In a cord clutch, a spring-loaded ball plunger keeps a pawl in its open or shut position. This part carries the plunger and also ties the clutch's base to its cover.
- Base and cover: inner faces 17.2 mm apart, each 2.7 mm thick.
- Base: an M2 x 6 countersunk screw from behind, in the middle of a slot 3.6 mm wide, 7.5 long and 1 deep that points at the pawl's axis.
- Cover: a 3 mm hole, with room outside for an M3 nut 2.4 mm high.
- Pawl axis: 13 mm away and parallel. Its tail sweeps an 8 mm radius. Its bearing has a flange 18 mm across and 1.1 mm thick, just inside the cover.
- Plunger: M3 x 7, screw-adjusted, aimed at the pawl's axis 14.7 mm above the base's inner face. Its front face sits 8.1 mm from that axis.
- The plunger pushes with up to 3 N; the post takes about 60 N sideways.
- 24 a year.

The aim of the plunger matters most, so the post must not rotate. Its foot has two flats 3.55 mm apart that fit the 3.6 mm slot, and an M2 screw pulls it down onto the base.

The post is 5 mm in diameter, enough for 60 N. Its top 5.5 mm widens to 6.5 mm, because the plunger's M3 thread crosses it there. That gives about 5.3 mm of engaged thread, and the head still clears the pawl's tail by 1.75 mm and the bearing's flange by 0.75 mm. A cone leads into the head without a sharp step.

The plunger itself fouls the flange. Its thread reaches 14.7 + 1.5 = 16.2 mm above the base, the flange starts at 17.2 - 1.1 = 16.1 mm, and the plunger's front 0.9 mm lies beneath it. The front 1.5 mm of the plunger must therefore be turned down to 2.5 mm in diameter before it is fitted. That leaves 0.15 mm of clearance and, as this length stands outside the head, all of the engaged thread.

Above the shoulder a 3 mm stub, 5.3 mm long, passes through the 2.7 mm cover and takes the 2.4 mm nut. The cover can then come off while the post and its setting stay on the base. The part is turned from both ends in 7075, the flats are milled, and the plunger's hole is drilled and tapped in a jig.

The part in build123d (millimetres):

```python
"""Detent holder."""

import math
from build123d import *

THREADS = {2: (0.4, 1.6, 2.2), 2.5: (0.45, 2.05, 2.7), 3: (0.5, 2.5, 3.2), 4: (0.7, 3.3, 4.2), 5: (0.8, 4.2, 5.3)}
RUN = 0.05
PLATE_T = 2.7
COVER_Z = 19.9
SPACER_D = 5
SPIGOT_L = 0.9
SPACER_THREAD = 6
HOLDER_HEAD_D = 6.5
HOLDER_HEAD_L = 5.5
TENON_W = 3.6
STUB_L = 5.3
ARM_Z = 13.5
ARM_T, RATCHET_T = 1.2, 2.5
RATCHET_Z = ARM_Z + 2 * ARM_T
PAWL_T = 2
PAWL_Z = RATCHET_Z + RATCHET_T - PAWL_T  # the pawl's underside, measured from the base's outer face


def tan(angle):
    return math.tan(math.radians(angle))


def outline(corners):
    """A face from its corners (x, y, radius)."""
    points = [Vector(x, y) for x, y, _ in corners]
    ends, edges = [], []
    for k, (p, (_, _, r)) in enumerate(zip(points, corners)):
        a, b = (points[k - 1] - p).normalized(), (points[(k + 1) % len(points)] - p).normalized()
        half = math.acos(a.dot(b)) / 2
        back = r / math.tan(half)
        arc = [Edge.make_three_point_arc(p + a * back, p + (a + b).normalized() * (r / math.sin(half) - r), p + b * back)] if r else []
        ends.append((p + a * back, arc, p + b * back))
    for before, (start, arc, _) in zip([ends[-1], *ends], ends):
        edges += [Edge.make_line(before[2], start), *arc]
    face = Face(Wire(edges))
    return face if face.normal_at().Z > 0 else -face


def turned(profile):
    """A solid of revolution about z from its corners (radius, z)."""
    with BuildPart() as piece:
        with BuildSketch(Plane.XZ) as section:
            add(outline([(r, z, 0) for r, z in profile]))
        revolve(section.sketch, Axis.Z)
    return piece.part


def blind_thread(d, depth):
    """A tapped hole down from z = 0, drilled three pitches deeper."""
    pitch, drill, _ = THREADS[d]
    floor = depth + 3 * pitch
    return turned([(0, 0), (d / 2, 0), (d / 2, -depth), (drill / 2, -depth), (drill / 2, -floor), (0, -floor - drill / 2 / tan(59))])


FLIP = Rot(180, 0, 0)
SPACER_L = COVER_Z - PLATE_T
PLUNGER_Z = PAWL_Z + PAWL_T / 2


def holder_profile():
    r, head, neck, tip = SPACER_D / 2, HOLDER_HEAD_D / 2, SPACER_L - HOLDER_HEAD_L, SPACER_L + STUB_L
    return [(r - 0.2, -SPIGOT_L), (r, 0.2 - SPIGOT_L), (r, neck - head + r), (head, neck), (head, SPACER_L), (1.5, SPACER_L), (1.5, tip - 0.4), (1.1, tip)]


with BuildPart() as holder:
    add(turned([(0, -SPIGOT_L), *holder_profile(), (0, SPACER_L + STUB_L)]))
    with Locations(*[(side * (TENON_W - RUN + SPACER_D) / 2, 0, -SPIGOT_L) for side in (-1, 1)]):
        Box(SPACER_D, 2 * SPACER_D, 2 * SPIGOT_L, mode=Mode.SUBTRACT)
    with Locations(Pos(0, 0, -SPIGOT_L) * FLIP):
        add(blind_thread(2, SPACER_THREAD), mode=Mode.SUBTRACT)
    with Locations(Pos(0, 0, PLUNGER_Z - PLATE_T) * Rot(90, 0, 0)):
        Hole(3 / 2)

result = holder.part
```
